The right ear of a plush puppy has two faces: a pink one that looks outward, and the white back, which is this part.

They meet in one plane, along a seam that is already fixed. From the root, as datum, the ear stands 51 mm high. The outline is about 5 mm wide near the root, 24 mm at a height of 32 mm and 29 mm at 41 mm, with a rounded top. The root is sewn to the head.

There is nothing inside the ear, yet it should stand up by itself and come upright again after a parcel journey or a squeeze. It weighs next to nothing and carries no load beyond a child's tug on the seam. It should feel thin and soft. 100,000 a year.

With nothing inside, the ear has only the form of its two faces to hold it up. A flat back would flop, so I give this one a shallow bulge, from about 3 mm deep near the root to 5 mm in the upper part. Curved both ways, the cloth resists folding better than a flat piece.

White velour, 1 mm thick, is thin enough for an ear. It is shaped over a block, then trimmed 4 mm outside the line where the bulge meets the seam plane, so its seam follows the other face all round. Cloth that ended on that line would leave the stitches nothing to hold, and a child's tug would open the seam. So those 4 mm stand out flat all round, the root included; they are turned in when the ear is sewn. The pink face needs the same 4 mm, or the seam would give on that side: I ask them of its designer.

I keep the back smooth, with no crease or hollow: a crease is where an upright ear would start to fold. The rounded top spreads the turn of the seam and leaves no corner to poke out or fray.

CAD program (CadQuery, mm):

```python
"""Ear back right."""

import math
import cadquery as cq

VELOUR = 1
SEAM_ALLOWANCE = 4  # cloth outside the seam line, turned in when the ear is sewn
EAR_DOMES = (3, 10)
EAR = [(0, -3, 3, -2, 3, 2.2), (10, -3.5, 3.5, -2, 7, 2.3), (20, -4, 4, -5, 12, 2.4), (32, -5, 5, -9, 15, 2.4), (51, -5, 5, -15, 14, 2.4)]


def rounded(row, depth):
    """Rows that close an end with a dome."""
    s, u0, u1, v0, v1, n, mid = row
    u = (u0 + u1) / 2
    return [(s + depth * (1 - math.sqrt(1 - f * f)), u + (u0 - u) * f, u + (u1 - u) * f, mid + (v0 - mid) * f, mid + (v1 - mid) * f, 2 + (n - 2) * f, mid)
            for f in (0.12, 0.25, 0.4, 0.55, 0.7, 0.8, 0.9, 0.96, 0.99, 1)]


def even(rows, count=36):
    """Rows at even steps, on curves that pass through the given ones and never overshoot them."""
    steps = [math.hypot(b[0] - a[0], max(abs(v - u) for u, v in zip(a[1:5], b[1:5]))) for a, b in zip(rows, rows[1:])]
    rates = [[(v - u) / h for u, v in zip(a, b)] for a, b, h in zip(rows, rows[1:], steps)]
    slopes = [rates[0], *([2 * p * q / (p + q) if p * q > 0 else 0 for p, q in zip(a, b)] for a, b in zip(rates, rates[1:])), rates[-1]]
    out = []
    for i in range(count):
        s, k = i * sum(steps) / (count - 1), 0
        while k < len(steps) - 1 and s > steps[k]:
            s, k = s - steps[k], k + 1
        t, h = s / steps[k], steps[k]
        out.append([(1 + 2 * t) * (1 - t) ** 2 * a + t * (1 - t) ** 2 * h * p + t * t * (3 - 2 * t) * b + t * t * (t - 1) * h * q
                    for a, b, p, q in zip(rows[k], rows[k + 1], slopes[k], slopes[k + 1])])
    return out


def section(row, count=32):
    """Points round one row, a superellipse."""
    s, u0, u1, v0, v1, n, mid = row
    points = []
    for k in range(count):
        c, r = math.cos(math.tau * k / count), math.sin(math.tau * k / count)
        high = v1 - mid if r > 0 else mid - v0
        full = (abs(c) ** n + abs(r) ** n) ** (-1 / n)
        points.append(cq.Vector(s, (u0 + u1) / 2 + (u1 - u0) / 2 * full * c, mid + high * full * r))
    return points


def pushed(rings, distance):
    """The rings with each point moved outward by distance."""
    out = []
    for i, ring in enumerate(rings):
        behind, ahead = rings[max(i - 1, 0)], rings[min(i + 1, len(rings) - 1)]
        out.append([p + (ring[(k + 1) % len(ring)] - ring[k - 1]).cross(ahead[k] - behind[k]).normalized() * distance for k, p in enumerate(ring)])
    return out


def lofted(rings, wall, placed):
    """A smooth solid through rings that follow each other along x, with flat ends."""
    rings = pushed(rings, -wall)
    for i in (0, -1):
        level = sum(p.x for p in rings[i]) / len(rings[i])
        rings[i] = [cq.Vector(level, p.y, p.z) for p in rings[i]]
    wires = [
        cq.Wire.assembleEdges([cq.Edge.makeSpline([placed(p) for p in ring], periodic=True, parameters=list(range(len(ring) + 1)))])
        for ring in rings
    ]
    return cq.Workplane(obj=cq.Solid.makeLoft(wires))


def ear_back_shape(wall=0):
    """A smooth solid through the ear's rows, upright along z, closed by domes; wall moves its skin inward."""
    start, end = EAR_DOMES
    rows = [(*r, (r[3] + r[4]) / 2) for r in EAR]
    rows = rounded(rows[0], start) + rows[1:-1] + rounded(rows[-1], -end)[::-1]
    return lofted([section(row) for row in even(rows)], wall, lambda p: cq.Vector(p.z, p.y, p.x))


LEFT = cq.Workplane("XY").box(600, 300, 600).translate((0, -150, 0))


def trimmed_ear_back_shape():
    """The ear's back before it is sewn: flat cloth stands out all round the line where the bulge meets the seam plane."""
    ear = ear_back_shape()
    face = ear.intersect(LEFT).faces(">Y").val()
    line = [cq.Vector(0, p.x, p.z) for p in face.outerWire().positions([k / 60 for k in range(60)])]
    out = math.copysign(SEAM_ALLOWANCE, sum(a.cross(b).x for a, b in zip(line, line[1:])))  # outward, whichever way the line runs
    rings = [[cq.Vector(y, p.y, p.z) for p in line] for y in (-VELOUR, VELOUR)]  # the panel's hem trims it at the seam plane
    return ear.union(lofted(rings, -out, lambda p: cq.Vector(p.y, p.x, p.z)))


result = trimmed_ear_back_shape().intersect(LEFT).cut(ear_back_shape(VELOUR))
```
